- Closes the rear end of a servo motor on a palletizing robot, over the resolver.
- The motor's end face is an octagon, 174 mm across flats, with its corners cut by 36 mm.
- Grooves for the motor's four mounting screws run out through the slanting sides of this face. Each has a radius of 13 mm about a point 100 mm from the motor's axis, so it reaches in to 87 mm. Inside the grooves the face is solid, up to a bore of 139 mm.
- From the motor's axis, four M5 threads, 14 deep, lie at ±41.5 and ±77.5 mm.
- The resolver is 52 mm across and stands 14 mm out of the face, on the axis.
- Abrasive dust, and knocks from sacks and tools: on two of the three motors this is the outermost point of the arm.
- Fitters remove it with a hex key.
- 600 a year; tooling up to €8,000.

Knocks rule out a thin cap, and 600 a year doesn't pay for a metal die. The cover is sand-cast in aluminium A356, with a 6 mm top, 6 mm walls on the flats and 1.5° to 2° of draft. Only its rim and the ends of its posts are faced, to lie flat on the motor and keep dust out.

The corners of the hollow are cut by 48 mm. Cut by 33, for slanting walls about as thin as the others, they would let dust in: at each slanting side the motor's screw groove would reach 5.5 mm past the inside of the wall, and leave an opening 21 mm wide into the cover. So the slanting walls are 17 mm thick at the rim, and bear on 5 mm of solid face inside the grooves. They set last, so the foundry puts its feeders or chills there.

The outline follows the motor's octagon at 176 mm, so it stands about 1 mm proud all round. The cover is 38 high; inside, 32 mm of height clears the resolver by 18.

Four posts merge with the walls and carry the screws straight down to the motor, so tightening doesn't bend the top. Each has a 5.5 mm hole and a counterbore of 11, sunk 8, which hides the M5 head from knocks. The outer top edge is rounded by 4 mm.

CAD program (FreeCAD, mm):

```python
"""Motor cover."""

import FreeCAD as App
import Part
from FreeCAD import Vector
from math import cos, pi, radians, sin, tan

STOCK = 3
CLEAR = {3: 3.4, 4: 4.5, 5: 5.5, 6: 6.6, 8: 9, 10: 11, 12: 13.5, 16: 17.5, 20: 22, 24: 26}
FLATS = 175
CORNER = 36
COVER = 38
MOTOR_COVER_SUNK = 8
BOTH = (1, -1)


def corners_of(w, h, centre=(0, 0)):
    return [(centre[0] + i * w / 2, centre[1] + j * h / 2) for i in BOTH for j in BOTH]


def octagon(flats, corner, r, z, inset=0):
    """A rounded octagon at height z, drawn in by the inset about the same corner centres."""
    u = flats / 2 - r
    v = flats / 2 - corner - r * tan(pi / 8)
    centres = [(u, v), (v, u), (-v, u), (-u, v), (-u, -v), (-v, -u), (v, -u), (u, -v)]
    bends = []
    for k, (x, y) in enumerate(centres):
        angles = [(k + t) * pi / 4 for t in (0, 0.5, 1)]
        bends.append([Vector(x + (r - inset) * cos(a), y + (r - inset) * sin(a), z) for a in angles])
    edges = []
    for k, bend in enumerate(bends):
        edges.append(Part.LineSegment(bends[k - 1][-1], bend[0]).toShape())
        edges.append(Part.Arc(*bend).toShape())
    return Part.Wire(edges)


def slab(flats, corner, r, z0, z1, draft, edge):
    """The octagon raised from z0 to z1, narrowing by the draft, with its far edge rounded."""
    inset = (z1 - z0) * tan(radians(draft))
    solid = Part.makeLoft([octagon(flats, corner, r, z0), octagon(flats, corner, r, z1, inset)], True, True)
    rim = [e for e in solid.Edges if all(abs(v.Z - z1) < 0.001 for v in e.Vertexes)]
    return solid.makeFillet(edge, rim)


screws = corners_of(FLATS - 2 * CORNER - 20, FLATS - 20)

# casting
body = slab(FLATS + 1, CORNER, 9, -STOCK, COVER, 1.5, 4)
body = body.cut(slab(FLATS - 11, CORNER + 12, 6, -STOCK - 1, COVER - 6, 2, 3))  # thick slanting walls, to bear inside the motor's screw grooves
high = COVER - 4 + STOCK
pads = [Part.makeCone(8.5 - high * tan(radians(1.5)), 8.5, high, Vector(x, y, -STOCK)) for x, y in screws]
body = body.fuse(pads).removeSplitter()

# machining
size = FLATS + 4
body = body.cut(Part.makeBox(size, size, STOCK + 1, Vector(-size / 2, -size / 2, -STOCK - 1)))
for x, y in screws:
    body = body.cut(Part.makeCylinder(CLEAR[5] / 2, COVER + 2, Vector(x, y, -1)))
    body = body.cut(Part.makeCylinder(11 / 2, MOTOR_COVER_SUNK + 1, Vector(x, y, COVER - MOTOR_COVER_SUNK)))

result = body.removeSplitter()
Part.show(result)
```
